A powered leg rest has a rail on each side, from the knee pivot down to the guides of a sliding lower part. Datum: the knee pivot; "along" runs down the leg, "under" is away from the calves.

- Knee pivot: M8 bolt in a 16 mm sleeve clamped against the rail. Its bearing is centred 9.5 mm outboard of the rail's middle and loads it with up to 2.5 kN. On the right, the pin also carries the length actuator, 46 mm outboard, which pulls along the leg with up to 970 N.
- Cross tube, 35 mm, welded at 42 along, 10 under; it brings in the torque of a second actuator, which swings the leg rest.
- Calf support: flat bar 32 × 6 mm, welded at 172 along, 42 under, tilted 6°.
- Guide block, 128 × 38 mm, centred at 156 along. M6 screws at 125 and 200 along.
- Footplate link: M5 screw at 160 along.
- A 100 kg rider may stand on the footplates: 500 N a rail, 380 mm ahead of the knee.
- Mud, boots, hosing; 20 a year.

Boots and grit would strip a coating here, so the rail is 304 stainless, laser-cut from 6 mm plate, tumbled and left bare.

At the knee the pin overhangs and bends the plate sideways: 2.5 kN × 9.5 mm = 24 N m. The head is therefore 41 mm broad at the pin. Less the 8.4 mm bolt hole, that leaves 32.8 × 6² / 6 = 197 mm³ and gives about 120 MPa against 210 MPa at yield. A head as narrow as the 24 mm lower end would reach about 250 MPa and bend for good. On the right, the actuator's 970 N at 46 mm, less the bearing's share, could bring about 40 N m and 203 MPa, which leaves next to nothing before yield; that is to be tested.

At the cross tube the standing rider bends the rail in its own plane by about 170 N m. It is 48 mm deep there, which makes 74 MPa. From there it tapers toward the guide, and at the guide's upper screw, where it is 36 mm deep less the 6 mm hole, the stress is about 115 MPa.

A lobe reaches 54 mm under the line to meet the calf bar. The lower end stops at 224 mm, just past the guide block. The M6 and M5 holes are tapped in the plate, so no nuts stand out on the inside, where the links move.

The model, in FreeCAD:

```python
"""Leg rail."""

import math

import FreeCAD as App
import Part
from FreeCAD import Vector

LEG_T = 6
LEG_BAR = 24
LEG_HEAD = (16, 21)  # above and below the pin's line at the upper end; the lower edge slants on to 25 under the pin, which overhangs the rail and bends it sideways
LEG_TUBE_AT = (42, -10)
CALF_U = 172
CALF_N = -42
GUIDE_U, GUIDE_SIZE, GUIDE_SCREWS_U = 156, (128, 38, 10.5), (125, 200)
LINK_U = 160
LEG_BOLT_HOLE = 8.4


def rounded_outline(r, *corners):
    """A plate's outline; a corner is (x, y), or (x, y, its own radius)."""
    points = [Vector(c[0], c[1], -LEG_T / 2) for c in corners]
    ends, arcs = [], []
    for i, c in enumerate(corners):
        p = points[i]
        radius = c[2] if len(c) > 2 else r
        if not radius:
            ends.append((p, p))
            arcs.append(None)
            continue
        back = (points[i - 1] - p).normalize()
        ahead = (points[(i + 1) % len(points)] - p).normalize()
        angle = back.getAngle(ahead) / 2
        setback = radius / math.tan(angle)
        start, end = p + back * setback, p + ahead * setback
        middle = p + (back + ahead).normalize() * (radius / math.sin(angle) - radius)
        ends.append((start, end))
        arcs.append(Part.Arc(start, middle, end).toShape())
    edges = []
    for i, arc in enumerate(arcs):
        if arc:
            edges.append(arc)
        edges.append(Part.LineSegment(ends[i][1], ends[(i + 1) % len(ends)][0]).toShape())
    return Part.Face(Part.Wire(edges))


def holes(d, *centres):
    """Cutters for round holes through the plate."""
    return [Part.makeCylinder(d / 2, LEG_T + 2, Vector(x, y, -LEG_T / 2 - 1)) for x, y in centres]


def make_leg_rail():
    half, (u, n), (above, below) = LEG_BAR / 2, LEG_TUBE_AT, LEG_HEAD
    outline = rounded_outline(8, (-above, above, 15), (-above, -below, 15), (u - 16, n - 22), (u + 16, n - 22), (CALF_U - 30, -22), (CALF_U - 22, CALF_N - 12),
                              (CALF_U + 22, CALF_N - 12), (CALF_U + 30, -half), (224, -half), (224, half), (GUIDE_U - GUIDE_SIZE[0] / 2, half, 0), (u, above, 0))
    part = outline.extrude(Vector(0, 0, LEG_T))
    cutters = holes(LEG_BOLT_HOLE, (0, 0))
    cutters += holes(5, (LINK_U, 0))
    cutters += holes(6, *[(u, 0) for u in GUIDE_SCREWS_U])
    return part.cut(cutters)


result = make_leg_rail()
Part.show(result)
```
